- A bulkhead across a drone's body. It ties two keel channels together and holds the edges of the outer shells.
- Datum: the face toward the near end of the aircraft, on the centre line; z = 0 at mid-height; the aircraft's centre lies toward −y.
- Keel channels, 5052: x = ±145 to ±175, z = −102.5 to −42.5. They run straight through.
- Shells: their outside slopes at 35° through x = ±247, z = ±115, above and below. Two layers, 2.6 mm together, lie on this part.
- Shell fixings, 5 mm quarter-turn studs above and M5 screws below: at x = ±217 on that slope, 14 mm toward −y, four in all.
- Battery leads and hands pass through the middle.
- Load: about 20 N at each fixing in a hard landing.
- Made 120 times a year.

Small loads at four corners and a free middle call for a frame, not a wall. It is cut from 1.5 mm sheet of 5052, which folds without cracking and welds to channels of the same alloy.

Without its tabs the frame is about 458 mm wide and 281 mm high. Its central opening of 244 × 236 mm passes leads and hands, and two side windows save mass. Left bare, the opening's edge of 1.5 mm sheet could cut a hand or chafe through a live lead. So it is deburred, and 0.92 m of rubber edge trim is pushed on all round, after welding, whose heat would spoil it, and before any lead is laid. Trim that stands 2 mm proud of the edge leaves 240 × 232 mm clear. Notches go round the channels with 0.1 to 0.2 mm of play, so the frame locates itself across and in height before welding. Along the channels it slides freely, so a jig must set its place there and hold it square.

Four tabs fold toward the aircraft's centre at the shells' 35° slope, set 2.6 mm below the outside so that both layers lie flat on them. Each is 24 mm deep and about 34 mm wide. Its 6.4 mm hole takes a self-clinching insert, a quarter-turn receptacle above or an M5 nut below, since 1.5 mm of sheet would hold barely two threads.

Blank and holes come from one laser cut; the brake makes four folds.

The model, in CadQuery:

```python
"""Inner former."""

from math import cos, radians, sin, tan
import cadquery as cq

CLINCH = {3: (4.2, 6.3, 1.5), 4: (5.4, 7.9, 2), 5: (6.4, 8.7, 2)}  # self-clinching nuts: hole, body, height
SKIN = 1.4
SHOULDER_SKIN = 1.2  # the inner of the shells' two layers
LAP_T = SKIN + SHOULDER_SKIN  # both layers, which lie on the tabs
SEAM_X, SEAM_Z, SLOPE = 247, 115, 35  # a point on the shells' outside, and its slope in degrees
SKIN_SCREW_X = 217
TAB_X = (204, 232)
TAB_W = 24
SPAR_H = 80
PLATE_T = 2.5
UNDER_Z = -SPAR_H / 2 - PLATE_T
BEAM_X = 175
BEAM_H = 60
BEAM_W = 30
KEEL_Z = UNDER_Z - BEAM_H
SHEET = 1.5  # bent at an inside radius of one thickness


def roof_z(x):
    return SEAM_Z - (x - SEAM_X) * tan(radians(SLOPE))


def on_chamfer(x, y, inset=0):
    """The point on the upper right chamfer of the hull, inset square to it below the point of the skin at x, y."""
    return cq.Vector(x - inset * sin(radians(SLOPE)), y, roof_z(x) - inset * cos(radians(SLOPE)))


inset = LAP_T

root = [on_chamfer(x, 0, inset + 2 * SHEET) for x in TAB_X]
notch = BEAM_X - BEAM_W - 0.2
side = [
    (root[0].x, root[0].z),
    (root[1].x, root[1].z),
    (root[1].x, UNDER_Z + 0.1),
    (notch, UNDER_Z + 0.1),
    (notch, KEEL_Z - 0.1),
    (root[1].x, KEEL_Z - 0.1),
    (root[1].x, -root[1].z),
    (root[0].x, -root[0].z),
]
frame = (
    cq.Workplane("XZ")
    .polyline(side + [(-x, z) for x, z in side[::-1]])
    .close()
    .extrude(SHEET)
    .edges("|Y")
    .filter(lambda e: abs(e.Center().x) > 200 and KEEL_Z - 1 < e.Center().z < UNDER_Z + 1)
    .fillet(3)
)

# for leads and hands: deburred, and edged with rubber trim after welding
opening = cq.Workplane("XZ").rect(2 * 122, 2 * 118).extrude(SHEET).edges("|Y").fillet(25)
side_opening = (
    cq.Workplane("XZ")
    .polyline([(142, 118), (208, 100), (208, -22), (142, -22)])
    .close()
    .extrude(SHEET)
    .edges("|Y")
    .fillet(12)
)
frame = frame.cut(opening).cut(side_opening).cut(side_opening.mirror("YZ"))

# the upper right tab, bent from the sheet and lying along the chamfer
way = cq.Vector(sin(radians(SLOPE)), 0, cos(radians(SLOPE)))
a, b = [on_chamfer(x, 0, inset) for x in TAB_X]
tab = (
    cq.Workplane(cq.Plane(origin=a, xDir=(0, 1, 0), normal=b - a))
    .moveTo(0, -2 * SHEET - 4)
    .lineTo(0, -2 * SHEET)
    .tangentArcPoint((-2 * SHEET, 0), relative=False)
    .lineTo(-TAB_W, 0)
    .lineTo(-TAB_W, -SHEET)
    .lineTo(-2 * SHEET, -SHEET)
    .tangentArcPoint((-SHEET, -2 * SHEET), relative=False)
    .lineTo(-SHEET, -2 * SHEET - 4)
    .close()
    .extrude((b - a).Length)
)
bore = (
    cq.Workplane(cq.Plane(origin=on_chamfer(SKIN_SCREW_X, -TAB_W / 2 - 2, inset), xDir=(0, 1, 0), normal=way))
    .circle(CLINCH[5][0] / 2)
    .extrude(-SHEET)
)
tab = tab.cut(bore)

for upper in (tab, tab.mirror("YZ")):
    frame = frame.union(upper).union(upper.mirror("XY"))

result = frame
```
